- Purpose: ties the moving platform of a smart trash can to the rod of a vertical actuator. There is one at each of two opposite rods.
- Datum: the platform's top face, on the rod's axis. The platform is card, with a 12 mm hole for the rod; its rim is 13 mm away.
- Rod: 7.6 mm diameter. It ends in a cross eye, 7.8 mm across and 7.8 mm wide, with a 4.8 mm hole 9 mm above the datum.
- Pin: 4.8 mm, with a collar 6 mm across and 0.8 mm thick that must bear 7.6 mm from the rod's axis. It is pulled out by hand.
- The platform must be able to lean 3 degrees about the pin if the rods get out of step.
- Load: 25 N upward, where the actuator's clutch slips.
- Two a year, for indoor use.

The rod pushes up on the pin, so the shoe pulls on the card. I want a wide glue face and no screws in card. A 20 mm round foot fits inside the 13 mm to the rim, and around the 12 mm hole it leaves about 200 mm² of glue. At 25 N that is 0.13 N/mm².

The slot for the eye is 8.1 mm wide along the pin, which guides it closely. Across the pin it is 8.8 mm, so the rod has 0.6 mm to each side down to the chamfered mouth, 8.4 mm below the pin: 4 degrees of lean. A roof, 2.8 mm thick in the middle, closes it under a rounded top 16 mm high.

The pin's hole is 5.05 mm. A 6.6 mm counterbore, whose floor is 7.6 mm from the axis, seats the collar and leaves 3.5 mm of cheek behind it.

It is printed in PETG on its glue face, where the slot opens and the roof is a short bridge.

The model, in CadQuery:

```python
"""Rod shoe. A cap on the deck that takes the rod's eye on a pin."""

import cadquery as cq

MOTOR_Z = 163.6
SEAT_Z = 13.4
FIT = 0.3
ACT_EYE = 78
AXLE = 4.8
ACT_Z = MOTOR_Z + SEAT_Z
SHOE_D = 20
SHOE_H = 16
EYE_W, SHOE_SWING = 7.8, 0.5  # the deck can lean 4 degrees on its pins
PIN_PLAY = 0.25
PIN_COLLAR_D = 6
PIN_SEAT = 7.6
DECK_Z = 246
EYE_Z = ACT_Z + ACT_EYE - DECK_Z

pocket = cq.Workplane("XY").rect(EYE_W + 2 * SHOE_SWING, EYE_W + FIT).extrude(EYE_Z + EYE_W / 2 + FIT)
pin = cq.Workplane("XZ").center(0, EYE_Z).circle((AXLE + PIN_PLAY) / 2).extrude(SHOE_D, both=True)
# counterbore for the pin's collar
collar = (
    cq.Workplane("XZ", origin=(0, PIN_SEAT, EYE_Z))
    .circle(PIN_COLLAR_D / 2 + FIT)
    .extrude(-SHOE_D)
)

shoe = (
    cq.Workplane("XY")
    .circle(SHOE_D / 2)
    .extrude(SHOE_H)
    .faces(">Z")
    .edges()
    .fillet(6)
    .cut(pocket)
    .faces("<Z")
    .edges("%LINE")
    .chamfer(0.6)
    .cut(pin)
    .cut(collar)
)

result = shoe
```
